The lower conductor of an outdoor fuse cutout is bolted to a copper angle only 3 mm thick. A backing piece must let that joint be tightened hard. Dimensions are from the axis of the M10 bolt that holds the angle's foot, and from the underside of that foot.

- The copper angle is tinned and 30 mm wide. Its upright hangs down with its near face 24.5 mm from the bolt axis and ends 53.5 mm below the foot. Its inside bend radius is 7 mm.
- The foot bolt's nut and 23 mm washer tighten against this piece. The bolt's end projects 19.8 mm below the foot.
- The conductor's M10 carriage bolt passes through an 11 mm square hole in the copper upright, 32.5 mm below the foot. Its 24 mm head is on this piece's side, and its 10 mm square neck is 6 mm long.
- Conductor weight: 100 N, with the assembly leaning 25° from plumb.
- Rain and ice for decades.
- We need 20,000 a year.

A nut pulled up on thin copper alone would dish it, so a 4 mm steel angle lies inside the copper one and backs both its faces. It need carry no current, which allows mild steel, stamped in a progressive die and hot-dip galvanised.

The piece is 30 mm wide, the same as the copper. Its outside bend radius is 8 mm against the copper's 7 mm inside, so the corners don't touch and both flats can seat. The inside radius of 4 mm ends 16.5 mm from the foot bolt, clear of the 11.5 mm radius of the washer.

The foot has a round 11 mm hole. The upright has an 11 mm square one, which holds the carriage bolt's neck while the nut is turned from the other side.

Leaning 25°, the conductor pulls 42 N across the upright and 91 N along it: at most (42 × 30.5 + 91 × 16) / 80 mm³, about 34 MPa, in the foot beside the washer. The free end is turned in as a short toe, 11 mm clear of the bolt head.

The part in FreeCAD (millimetres):

```python
"""Clamp bracket. Backs the lower terminal, so that the nut clamps a cable lug on solid metal.

Drawn upside down: z runs downward as mounted, from the underside of the copper foot, on the foot bolt's axis.
"""

import FreeCAD as App
import Part
from FreeCAD import Vector

LOW_SEAT = -171.5
BOLT_X = 72
BOLT_HOLE_D = 11
SQUARE = 11
TAIL_T = 5
STRIP_W = 30
STRIP_END = 14
CORNER = 2.5
TERMINAL_T = 3
TERMINAL_X = 44.5
LOW_STUD_Z = -212
STUD_END = 21
BRACKET_T = 4
BEND_R = 4  # inside the bends
TOE_L = 17
LOW_TERMINAL_Z = LOW_SEAT - TAIL_T
BRACKET_Z = LOW_TERMINAL_Z - TERMINAL_T
HEAD_X = TERMINAL_X + TERMINAL_T + BRACKET_T  # the face under the studs' heads

BRACKET_STUD_H = BRACKET_Z - LOW_STUD_Z
BRACKET_X, TOE_Z = BOLT_X - HEAD_X + BRACKET_T / 2, BRACKET_STUD_H + STUD_END + BRACKET_T


def bracket_line(d):
    """The bracket's centre line in x and z, moved outwards by d."""
    z = BRACKET_T / 2 - d
    return [(-STRIP_END, z), (BRACKET_X + d, z), (BRACKET_X + d, TOE_Z + d), (BRACKET_X - TOE_L, TOE_Z + d)]


def strip(outer, inner, t, width, radius, corner=CORNER):
    """A bent strip with rounded ends."""
    points = [Vector(x, -width / 2, z) for x, z in outer + inner[::-1]]
    piece = Part.Face(Part.makePolygon(points + points[:1])).extrude(Vector(0, width, 0))
    for line, r in ((inner, radius), (outer, radius + t)):
        bends = [Vector(x, 0, z) for x, z in line[1:-1]]
        edges = [e for e in piece.Edges if any((e.CenterOfMass - p).Length < 1e-4 for p in bends)]
        piece = piece.makeFillet(r, edges)
    # only the corners of the two ends are as long as the strip is thick
    return piece.makeFillet(corner, [e for e in piece.Edges if abs(e.Length - t) < 1e-4])


bracket = strip(bracket_line(BRACKET_T / 2), bracket_line(-BRACKET_T / 2), BRACKET_T, STRIP_W, BEND_R)
bolt_hole = Part.makeCylinder(BOLT_HOLE_D / 2, 2 * BRACKET_T, Vector(0, 0, -BRACKET_T / 2))
stud_hole = Part.makeBox(
    2 * BRACKET_T, SQUARE, SQUARE,
    Vector(BRACKET_X - BRACKET_T, -SQUARE / 2, BRACKET_STUD_H - SQUARE / 2),
)

result = bracket.cut(bolt_hole).cut(stud_hole)
Part.show(result)
```
